Front half of the insulating box round a breaker's three poles: 690 V, 12 kV impulse, 65 kA. Poles are at x 0 and ±95; places are (y,z), rearward from the cradle's front and up from its underside.

- Rear half: meets at y 185, with tongues 2.5 wide and 3 high at x ±47.5 and ±139.2. M6 tie rods: x ±47.5, z 72, 195, 335. The upper four wear 7 mm insulating sleeves, and at the joint the rear half's spigots, 10.2 mm across and 3 high, surround them.
- Per pole: a contact carrier, 79.6 wide, swings on 11.8 mm stubs about (185,150); its hood has radius 116. It opens onto two rubber buffers, 8 × 32. A 16 mm link leaves forward, on a pin 29.5 long that swings into the front wall; in the middle a toggle, 38 wide, folds in.
- Arc chutes: 80.4 wide, from y 122.2, standing at z 285.
- Mechanism and accessories are fastened at y 110, steel cheeks at x ±142.5, arc covers at z 372.
- Sensor wires pass below the poles. So does the mechanism's rear end with its closing spring, below the middle pole: 80 wide, z 62 to 106.

Arc gas must stay off the front. Short-circuit thrust: 9.8 kN over twelve M5 cheek screws, six here. 20,000 a year.

Arcs burn inside this box, so it needs a material that insulates and doesn't melt. I take SMC, compression moulded, and form all three chambers in one piece, which replaces three separate boxes and their joints.

Chambers are 82 wide, which leaves 13 mm between poles. Those partitions are cored from the front to walls of about 3.5 mm, so that they cure evenly. Grooves in the joint face take the rear half's tongues and lengthen the path between phases.

The front wall is 12 mm thick. SMC threads would crumble, so screws go into brass inserts; the deepest holes in this wall, 9.5 mm, still leave 2.5 mm closed toward the live chamber. Each cheek screw carries about 9.8/12 = 0.8 kN.

The two lower cover screws sit at z 64.6. The underside is at 58.8 in front, so 64.6 - 3.2 - 58.8 = 2.6 mm of SMC lies under their inserts, about what M5 wants; at z 63.5 it is only 1.5 mm, and may crack. I ask the cover's designer to put its two lower screw holes, with their wells, at z 64.6 too, 1.1 mm up from 63.5.

Links pass through windows 33 wide, the toggle through one of 42. At their top a ledge reaches over each carrier's hood, 1.5 mm clear, and keeps arc gas from the window. Two posts under it carry the buffers. Half of each pivot pocket lies in the joint, so the carriers drop in before closing.

The model, in CadQuery:

```python
"""Front casing. A ledge in each chamber reaches over the carrier's hood, and keeps the arc's gas from the link's window; two posts under it carry the opening buffers."""

from math import acos, atan2, cos, degrees, dist, radians, sin, tan
import cadquery as cq

SIDES = (-1, 1)
O = (0, 0)
DRAFT = 0.6
INSERTS = {4: (5.6, 8), 5: (6.4, 9)}  # brass inserts in the thermosets: hole and length


def polar(centre, radius, angle):
    return centre[0] + radius * cos(radians(angle)), centre[1] + radius * sin(radians(angle))


def bearing(start, end):
    return degrees(atan2(end[1] - start[1], end[0] - start[0]))


def seen_from(origin, point):
    return point[0] - origin[0], point[1] - origin[1]


def elbow(a, reach_a, b, reach_b, hand):
    """Where two links from a and b meet: left of the line a to b (hand 1) or right of it (-1)."""
    span = dist(a, b)
    return polar(a, reach_a, bearing(a, b) + hand * degrees(acos((reach_a**2 + span**2 - reach_b**2) / (2 * reach_a * span))))


POLES_X = (-95, 0, 95)
LOWER_Z = 150
BARRIERS_X = (-47.5, 47.5)
CASING_HALF, CASING_Y, CASING_Z, CASING_WALL = 142.5, (110, 185, 262), (58, 372), 12
CHAMBER_HALF = 41
CHAMBER_FLOOR = 120
TIE_RODS = [(s * 47.5, z) for z in (72, 195, 335) for s in SIDES]
CHEEK_SCREWS = [(y, z) for y in (116, 256) for z in (100, 220, 292)]
TONGUES = [(s * x, *zs) for s in SIDES for x, zs in ((47.5, (82, 368)), (139.2, (64, 368)))]
SLEEVED_RODS = TIE_RODS[2:]
TIE_HOLE = 7.2
SPIGOT_D = 10.2
CARRIER = (CASING_Y[1], LOWER_Z)
CARRIER_PIN = (-18, 76)
HOOD_R = 116
HOOD_END = 103
BUFFER_X = 26.2
BUFFER_Z = 84
BUFFER_SIZE = (8, 32)
BUFFER_T = 6
CHUTE_FOOT = 285
ARC_SCREWS_Y = (116, 256)
ARC_SCREWS = [(s * 28, y) for y in ARC_SCREWS_Y for s in SIDES]
POLE_SHAFT = (92, 262)
LOBE = 32
LOBE_OPEN = -85
POLE_SWING = 55
COIL_Z = 293
COIL_SCREW_X = 7
UNDERVOLTAGE_X = -70
SWITCH_X = 119
INTERLOCK = (-119, 73)
INTERLOCK_SCREWS = [(INTERLOCK[0] - 9, z) for z in (186, 196)]
MOTOR_SCREWS = [(78.8, z) for z in (145, 195)]


def lobe_pin(turn):
    return polar(POLE_SHAFT, LOBE, LOBE_OPEN + turn)


POLE_LINK = dist(seen_from(CARRIER, lobe_pin(POLE_SWING)), CARRIER_PIN)
LINK_PIN = elbow(CARRIER, dist(O, CARRIER_PIN), lobe_pin(0), POLE_LINK, -1)
CARRIER_OPEN = bearing(CARRIER, LINK_PIN) - bearing(O, CARRIER_PIN)


def on_carrier(point):
    """Where a point of the open carrier lies."""
    return polar(CARRIER, dist(O, point), bearing(O, point) + CARRIER_OPEN)


COVER_SCREWS = [(s * x, z) for x, z in ((136, 64.6), (143, 337)) for s in SIDES]  # the lower two keep 2.6 of wall under their inserts
RESET = (-99, 299)
UNIT_POSTS = [(-134, 130), (-134, 235), (-59.5, 180)]
RELEASES = [(UNDERVOLTAGE_X, COIL_Z), RESET]  # undervoltage release and trip actuator
RELEASE_SCREWS = [(x + s * COIL_SCREW_X, z) for x, z in RELEASES for s in SIDES]
SWITCH_SCREWS = [(SWITCH_X + s * 8, 347) for s in SIDES]
CONTACT_BLOCK_SCREWS = [(s * 83, 360) for s in SIDES]
RECTIFIERS = [(x, 329) for x in (-21, 21, UNDERVOLTAGE_X)]
RELAY = (72, 316)
RELAY_SCREWS = [(RELAY[0], RELAY[1] + s * 18) for s in SIDES]
ACCESSORY_SCREWS = RELEASE_SCREWS + RELAY_SCREWS + SWITCH_SCREWS + CONTACT_BLOCK_SCREWS + INTERLOCK_SCREWS


def across_y(y):
    """A workplane in (x, z) that extrudes toward the front."""
    return cq.Workplane("XZ", origin=(0, y, 0))


def slot(x, z0, z1, width, start, end, draft):
    """An upright slot along Y that narrows toward its end."""
    length = z1 - z0 + width
    shrink = 2 * abs(end - start) * tan(radians(draft))
    return (
        across_y(start)
        .center(x, (z0 + z1) / 2)
        .slot2D(length, width, 90)
        .workplane(offset=start - end)
        .slot2D(length - shrink, width - shrink, 90)
        .loft(ruled=True)
    )


def chamber(x):
    """A pole's chamber across Y, with the ribs that hold the carrier's pivots and the ledges under the arc chute."""
    depth = split - front - CASING_WALL
    rib_rise = CHAMBER_HALF / 3.5  # the slopes of ribs and ledges, carried on to the middle
    ledge_rise = CHAMBER_HALF / 5
    left, right = x - CHAMBER_HALF, x + CHAMBER_HALF
    # overlapping convex pockets keep the drafted inner corners sharp
    below_ribs = [(left, CHAMBER_FLOOR), (right, CHAMBER_FLOOR), (right, LOWER_Z - 10), (x, LOWER_Z - 10 + rib_rise), (left, LOWER_Z - 10)]
    above_ribs = [
        (x, LOWER_Z + 10 - rib_rise),
        (right, LOWER_Z + 10),
        (right, CHUTE_FOOT - 7),
        (x, CHUTE_FOOT - 7 + ledge_rise),
        (left, CHUTE_FOOT - 7),
        (left, LOWER_Z + 10),
    ]
    pocket = across_y(split).polyline(below_ribs).close().extrude(depth, taper=DRAFT)
    pocket = pocket.union(across_y(split).polyline(above_ribs).close().extrude(depth, taper=DRAFT))
    for half, z0, z1 in (
        (37.5, LOWER_Z - 20, LOWER_Z + 20),  # between the ribs
        (36, CHUTE_FOOT - 15, CHUTE_FOOT + 15),  # between the ledges
        (CHAMBER_HALF, CHUTE_FOOT - 0.65, 380),  # arc chute
    ):
        pocket = pocket.union(across_y(split).center(x, (z0 + z1) / 2).rect(2 * half, z1 - z0).extrude(depth, taper=DRAFT))
    return pocket


front, split, _ = CASING_Y
foot, top = CASING_Z
inside = front + CASING_WALL

body = across_y(split).center(0, (foot + top) / 2).rect(2 * CASING_HALF, top - foot).extrude(split - front)  # side cores form the flat top and sides
body = body.union(across_y(front + 16).pushPoints(COVER_SCREWS[2:]).circle(13 / 2).extrude(16, taper=DRAFT))

for x in POLES_X:
    body = body.cut(chamber(x))

# the toggle folds into the middle window
for x in POLES_X:
    width, height, z = (33, 64, 238) if x else (42, 76, 232)
    window = cq.Sketch().rect(width, height).vertices().fillet(3)
    body = body.cut(across_y(front).center(x, z).placeSketch(window).extrude(-CASING_WALL, taper=DRAFT))

# ledges over the hoods
tip, under = polar(CARRIER, HOOD_R + 1.5, HOOD_END)
body = body.union(
    across_y(inside)
    .pushPoints([(x, under + 3.05) for x in POLES_X])
    .rect(2 * (CHAMBER_HALF + 1), 6.9)
    .extrude(inside - tip, taper=DRAFT)
)

# posts for the opening buffers
low, high, below, above = (on_carrier((-7 - BUFFER_T, BUFFER_Z + s * reach)) for reach in (BUFFER_SIZE[1] / 2 + 1, 40) for s in SIDES)
posts = (
    across_y(inside)
    .pushPoints([(x + s * BUFFER_X, (low[1] + high[1]) / 2) for x in POLES_X for s in SIDES])
    .rect(2 * 4.8, high[1] - low[1])
    .extrude(inside - low[0], taper=DRAFT)
)
slope = cq.Workplane("YZ").polyline([below, above, (below[0], above[1])]).close().extrude(CASING_HALF, both=True)
body = body.union(posts.cut(slope))

# drafted underside
body = body.cut(
    cq.Workplane("YZ")
    .polyline([(split, foot), (front, foot + 0.8), (front, foot - 1), (split, foot - 1)])
    .close()
    .extrude(CASING_HALF, both=True)
)

# the open way under each pole, for the closing spring and the sensors' wires
for x in POLES_X:
    x0, x1 = x - CHAMBER_HALF + 8 * (x < 0), x + CHAMBER_HALF - 8 * (x > 0)
    z0, z1 = 50, CHAMBER_FLOOR - 10
    body = body.cut(
        across_y(split).center((x0 + x1) / 2, (z0 + z1) / 2).rect(x1 - x0, z1 - z0).extrude(split - front, taper=DRAFT)
    )

# cored partitions
for x in BARRIERS_X:
    for z0, z1 in ((100, 179), (210, 297)):
        body = body.cut(slot(x, z0, z1, 7.5, front, split + (front - split) / 7.5, DRAFT))

# half of each pivot pocket
for x in POLES_X:
    body = body.cut(cq.Workplane("YZ", origin=(x - CHAMBER_HALF, 0, 0)).center(*CARRIER).circle(12 / 2).extrude(2 * CHAMBER_HALF))

# holes for tie rods and inserts
body = body.cut(
    cq.Workplane("XY", origin=(0, 0, top))
    .pushPoints([(x + u, y) for x in POLES_X for u, y in ARC_SCREWS])
    .circle(INSERTS[5][0] / 2)
    .extrude(-10)
)
body = body.cut(across_y(split).pushPoints(TIE_RODS).circle(TIE_HOLE / 2).extrude(split - front))
for s in SIDES:
    body = body.cut(
        cq.Workplane("YZ", origin=(s * CASING_HALF, 0, 0)).pushPoints(CHEEK_SCREWS).circle(INSERTS[5][0] / 2).extrude(-s * 10)
    )

# grooves for the tongues and sockets for the spigots
for x, z0, z1 in TONGUES:
    body = body.cut(slot(x, z0, z1, 2.8, split, split - 3.3, 2))
body = body.cut(across_y(split).pushPoints(SLEEVED_RODS).circle((SPIGOT_D + 0.3) / 2).extrude(3.3, taper=2))

body = body.cut(across_y(front).pushPoints(COVER_SCREWS + UNIT_POSTS + MOTOR_SCREWS).circle(INSERTS[5][0] / 2).extrude(-9.5))
body = body.cut(across_y(front).pushPoints(ACCESSORY_SCREWS + RECTIFIERS).circle(INSERTS[4][0] / 2).extrude(-9))

result = body
```
